The last tilting link of a welding robot carries 8 kg and lets a 45 mm hose pass through its middle. Put the origin at the wrist centre, x toward the tool, y left. The head turns between cheeks at y = ±67.

On the right, a reducer's 68 mm case ends at y = −66 and its 48 mm output at y = −62, with five M5 threads on a 22 mm circle and two 5 mm pins on 38 mm; it peaks at 57 N m. On the left, a hollow trunnion with a 32 mm spigot and four M4 screws on 40 mm meets y = 65.

A pinion shaft runs along x at y = 45, in bearings 24 mm across at x = 22 to 28 and 21 mm at 146 to 151. Bevel gears at its rear need 32 mm. It drives a 74 mm gear round the hose at x = 154 to 174. The tool's bearing, 86 mm across, lies at 178 to 186 under a cap with eight M3 screws on 95 mm. Gears run in grease, kept in by a 64 mm seal round the tool gear's hub at x = 148 to 152 and by two 32 mm caps on the bevel gears' chamber: one at its rear, at x = −26 to −23, and one toward the hose, at y = 26 to 29. For mastering, a sprung pin in the left cheek finds a V notch in the head's left face at x = 57; another, in an M8 gauge cartridge on top of the head at x = 142, finds a notch in the tool gear's 54 mm hub. Build 400 a year.

Two arms beside the hose, joined by a ring at the tool end, carry the tilt, pinion and tool axes. The gap between the arms is open above and below, so the pattern parts on the middle plane and the sand casting needs no core. A356-T6 keeps this outermost link light.

Width is 130 mm, 2 mm clear of each cheek and 1 mm clear of the reducer's case, and the ring is 104 mm across. The hose gets a 50 mm bore. The pinion shaft's seats are bored from the rear in one line, stepping from 32 to 24 to 21 mm. The gear chamber and tool bearing seat are bored from the front.

The reducer's screws go in from the hose space, through a well that leaves a 9 mm wall. If the two pins took the whole 57 N m, each would carry 57 / (2 × 0.019) = 1,500 N, or 60 MPa on a 5 × 5 mm hole. Paired grease ports serve each gear chamber: new grease drives out the old.

The part in CadQuery (millimetres):

```python
"""Swivel head."""

import math
import cadquery as cq

DRAFT, STOCK = 1.5, 3  # on castings
LEAD_IN, BLEND = 0.5, 5
BEARING_PROUD = 2  # a crossed roller bearing stands out of its seat and centres its cap
PITCH = {3: 0.5, 4: 0.7, 8: 1.25}  # ISO 261
CLEARANCE = {5: 5.5}  # ISO 273
CAP_RECESS = (0.9, 1.9)
OIL_PLUG = 10
PORT_DEPTH = 13
GAUGE_THREAD = 8
SPOT_D = 20
GAUGE_ROOM = 6.5
NOTCH_DEPTH = 1
NOTCH_LENGTH = 6
A5_OUTPUT = 48
A5_OUTPUT_Y = 62
A5_OUTPUT_CIRCLE = 22
A5_OUTPUT_COUNT = 5
A5_OUTPUT_WALL = 9
A5_DOWEL = 5
A5_DOWEL_CIRCLE = 38
A5_GAUGE_R = 57
TRUNNION_CIRCLE = 40
TRUNNION_ANGLES = (60, 120, 240, 300)
HEAD_HALF, HOSE_BORE, HEAD_HUB_R = 65, 50, 33
HEAD_ARM_X, HEAD_ARM_R = 168, 20
HEAD_CROWN = [(-40, 0), (183, 0), (183, 44), (178, 61, 14), (30, 70, 200), (-40, 70)]
HEAD_RING_R, HEAD_RING = 52, (128, 184)
GEAR_MODULE, A6_GEAR_TEETH, A6_PINION_TEETH = 1, 72, 18
A6_GEAR_START, A6_PINION_END = 154, 174
A6_GAUGE_X = 142
A6_HUB_X = 135
A6_HUB_D = 54
A6_PORT_X = 162
LAY_Y = GEAR_MODULE * (A6_GEAR_TEETH + A6_PINION_TEETH) / 2
BEVEL_ROOM = 32
LAY_BEARING_D, LAY_BEARING_WIDTH, LAY_BEARING_X = 24, 6, 22
FLOATING_BEARING_D = 21
LAY_CLIP_D, LAY_CLIP_WIDTH = 25.2, 1.2
A6_BEARING_D, A6_BEARING_WIDTH = 86, 8
A6_SEAL_BORE, A6_SEAL_D, A6_SEAL_WIDTH = 56, 64, 4
A6_CHAMBER = 80
A6_CAP_CIRCLE = 95
A6_CAP_COUNT = 8


def polar(radius, angle):
    return radius * math.cos(math.radians(angle)), radius * math.sin(math.radians(angle))


def outline(points):
    """A polygon through (x, y) or (x, y, corner radius)."""
    sketch = cq.Sketch().polygon([p[:2] for p in [*points, points[0]]])
    for x, y, *radius in points:
        if radius:
            corner = cq.selectors.NearestToPointSelector((x, y, 0))
            sketch = sketch.vertices(corner).fillet(radius[0]).reset()
    return sketch


def turned(profile):
    """Revolves a profile of (x, radius) about the x axis."""
    return cq.Workplane("XY").placeSketch(outline(profile)).revolve(360, (0, 0, 0), (1, 0, 0))


def seat(plane, *steps):
    """A stepped bore: (diameter, depth, lead-in), the widest first."""
    profile, top = [(0, 0)], 0
    for diameter, depth, lead in steps:
        r = diameter / 2
        profile += [(r + lead, -top), (r, -top - lead), (r, -depth)] if lead else [(r, -top), (r, -depth)]
        top = depth
    profile.append((0, -top))
    bore = cq.Workplane("XZ").polyline(profile).close().revolve(360, (0, 0, 0), (0, 1, 0))
    return bore.val().moved(cq.Location(plane))


def drilled(places, d, depth):
    return places.circle(d / 2).extrude(-depth)


def tapped(places, d, depth):
    """Under a blind thread the core hole goes three pitches further."""
    core = round(d - PITCH[d] + 0.01, 1)
    return drilled(places, d, depth).union(drilled(places, core, depth + 3 * PITCH[d]))


def right(y):
    """A plane across the robot's right side: x forward, y up."""
    return cq.Plane((0, -y, 0), (1, 0, 0), (0, -1, 0))


def left(y):
    return cq.Plane((0, y, 0), (1, 0, 0), (0, 1, 0))


HEAD_FRONT = cq.Plane((HEAD_RING[1], 0, 0), (0, 1, 0), (1, 0, 0))
LAY_REAR = HEAD_HUB_R + 1
LAY_MOUTH = cq.Plane((-LAY_REAR, LAY_Y, 0), (0, 1, 0), (-1, 0, 0))
A6_CHAMBER_X = A6_GEAR_START - 2

# One arm: a band round the hub and the nose, within its top view and the crown
inner, outer = HOSE_BORE / 2 + 0.5, HEAD_HALF + STOCK
c = (HEAD_HUB_R - HEAD_ARM_R) / HEAD_ARM_X
s = math.sqrt(1 - c**2)
top_view = [
    (-40, -inner),
    (-40, -outer),
    (A5_GAUGE_R + 5, -outer, 10),
    (A5_GAUGE_R + 21, 1 - HEAD_HALF, 10),
    (HEAD_RING[1], 1 - HEAD_HALF),
    (HEAD_RING[1], -inner),
]
ridge = (
    cq.Workplane("XY")
    .placeSketch(outline(top_view))
    .extrude(HEAD_HUB_R + 2, taper=DRAFT)
    .mirror("XY", union=True)
)
arm = (
    cq.Workplane(right(inner - 2))
    .moveTo(HEAD_HUB_R * c, -HEAD_HUB_R * s)
    .lineTo(HEAD_ARM_X + HEAD_ARM_R * c, -HEAD_ARM_R * s)
    .threePointArc((HEAD_ARM_X + HEAD_ARM_R, 0), (HEAD_ARM_X + HEAD_ARM_R * c, HEAD_ARM_R * s))
    .lineTo(HEAD_HUB_R * c, HEAD_HUB_R * s)
    .threePointArc((-HEAD_HUB_R, 0), (HEAD_HUB_R * c, -HEAD_HUB_R * s))
    .close()
    .extrude(outer - inner + 4)
    .intersect(ridge)
    .intersect(turned(HEAD_CROWN))
)

# The ring, with an arm blended into it on each side
head = turned([
    (HEAD_RING[0] - 3, 0),
    (HEAD_RING[1] + 5, 0),
    (HEAD_RING[1] + 5, HEAD_RING_R),
    (HEAD_RING[0] + 3, HEAD_RING_R, 12),
])
for side_arm in (arm, arm.rotate((0, 0, 0), (1, 0, 0), 180)):
    old = cq.Compound.makeCompound(head.edges().vals() + side_arm.edges().vals())
    head = (
        head.union(side_arm)
        .edges()
        .filter(lambda e: old.distance(cq.Vertex.makeVertex(*e.positionAt(0.5).toTuple())) > 1e-3)  # the joint
        .fillet(BLEND)
    )

# Takes away the stock that stands beyond the machined faces
head = head.intersect(
    cq.Workplane("XY")
    .box(HEAD_RING[1] + 50, 2 * HEAD_HALF, 4 * HEAD_RING_R, centered=(False, True, True))
    .translate((-50, 0, 0))
)

# Seats
head = head.cut(seat(
    HEAD_FRONT,
    (A6_BEARING_D + 2 * CAP_RECESS[1], CAP_RECESS[0], 0),
    (A6_BEARING_D, A6_BEARING_WIDTH - BEARING_PROUD, LEAD_IN),
    (A6_CHAMBER, HEAD_RING[1] - A6_CHAMBER_X, 0),
    (A6_SEAL_D, HEAD_RING[1] - A6_CHAMBER_X + A6_SEAL_WIDTH, LEAD_IN),
    (A6_SEAL_BORE + 1, HEAD_RING[1] - A6_HUB_X + 1, 0),
    (HOSE_BORE, HEAD_RING[1] - HEAD_RING[0] + 4, 0),
))
head = head.cut(seat(
    LAY_MOUTH,
    (BEVEL_ROOM, LAY_REAR + LAY_BEARING_X - 4, 0),
    (LAY_BEARING_D, LAY_REAR + LAY_BEARING_X + LAY_BEARING_WIDTH, 0),
    (FLOATING_BEARING_D, LAY_REAR + A6_PINION_END + 1.5, 0),
))
head = head.cut(seat(left(HEAD_HALF), (BEVEL_ROOM, HEAD_HALF - HOSE_BORE / 2 + 1, LEAD_IN)))
head = head.cut(seat(right(HEAD_HALF), (A5_OUTPUT, HEAD_HALF - A5_OUTPUT_Y, LEAD_IN)))
head = head.cut(drilled(cq.Workplane("XY", origin=(A6_GAUGE_X, 0, HEAD_RING_R)), SPOT_D, 1))

# A V of 90 degrees, with the ends that a pointed cutter leaves
head = head.cut(
    cq.Workplane("XZ", origin=(A5_GAUGE_R, HEAD_HALF + NOTCH_DEPTH, 0))
    .slot2D(NOTCH_LENGTH + 4 * NOTCH_DEPTH, 4 * NOTCH_DEPTH)
    .extrude(2 * NOTCH_DEPTH - 0.02, taper=45)
)

# DIN 472 groove
head = head.cut(
    drilled(cq.Workplane("YZ", origin=(LAY_BEARING_X, LAY_Y, 0)), LAY_CLIP_D, LAY_CLIP_WIDTH + 0.1)
)

# Holes
screw_well = cq.Workplane(left(-HOSE_BORE / 2))
output_holes = cq.Workplane(right(A5_OUTPUT_Y)).polarArray(
    A5_OUTPUT_CIRCLE / 2, 180 / A5_OUTPUT_COUNT, 360, A5_OUTPUT_COUNT
)
trunnion_holes = cq.Workplane(left(HEAD_HALF)).pushPoints([polar(TRUNNION_CIRCLE / 2, a) for a in TRUNNION_ANGLES])
cap_holes = cq.Workplane(HEAD_FRONT).polarArray(A6_CAP_CIRCLE / 2, 180 / A6_CAP_COUNT, 360, A6_CAP_COUNT)
dowel_holes = cq.Workplane(right(A5_OUTPUT_Y)).pushPoints([(0, A5_DOWEL_CIRCLE / 2), (0, -A5_DOWEL_CIRCLE / 2)])
gauge = cq.Workplane("XY", origin=(A6_GAUGE_X, 0, HEAD_RING_R - 1))
head = (
    head.cut(drilled(screw_well, BEVEL_ROOM - 0.5, A5_OUTPUT_Y - HOSE_BORE / 2 - A5_OUTPUT_WALL))
    .cut(drilled(output_holes, CLEARANCE[5], A5_OUTPUT_WALL))
    .cut(tapped(trunnion_holes, 4, 10))
    .cut(tapped(cap_holes, 3, 7))
    .cut(drilled(dowel_holes, A5_DOWEL, A5_DOWEL + 1))
    .cut(tapped(gauge, GAUGE_THREAD, PORT_DEPTH))
    .cut(drilled(gauge, GAUGE_ROOM, HEAD_RING_R - A6_HUB_D / 2))
)

# Oil ports: a thread for a plug, and the passage behind it
for x, y, outside, inside in ((A6_PORT_X, 0, HEAD_RING_R, A6_CHAMBER), (0, LAY_Y, HEAD_HUB_R, BEVEL_ROOM)):
    for side in (1, -1):
        port = cq.Workplane(cq.Plane((x, y, side * outside), (1, 0, 0), (0, 0, side)))
        head = head.cut(drilled(port, OIL_PLUG, PORT_DEPTH))
        head = head.cut(drilled(port, OIL_PLUG - 1, outside - inside / 2 + 2))

result = head
```
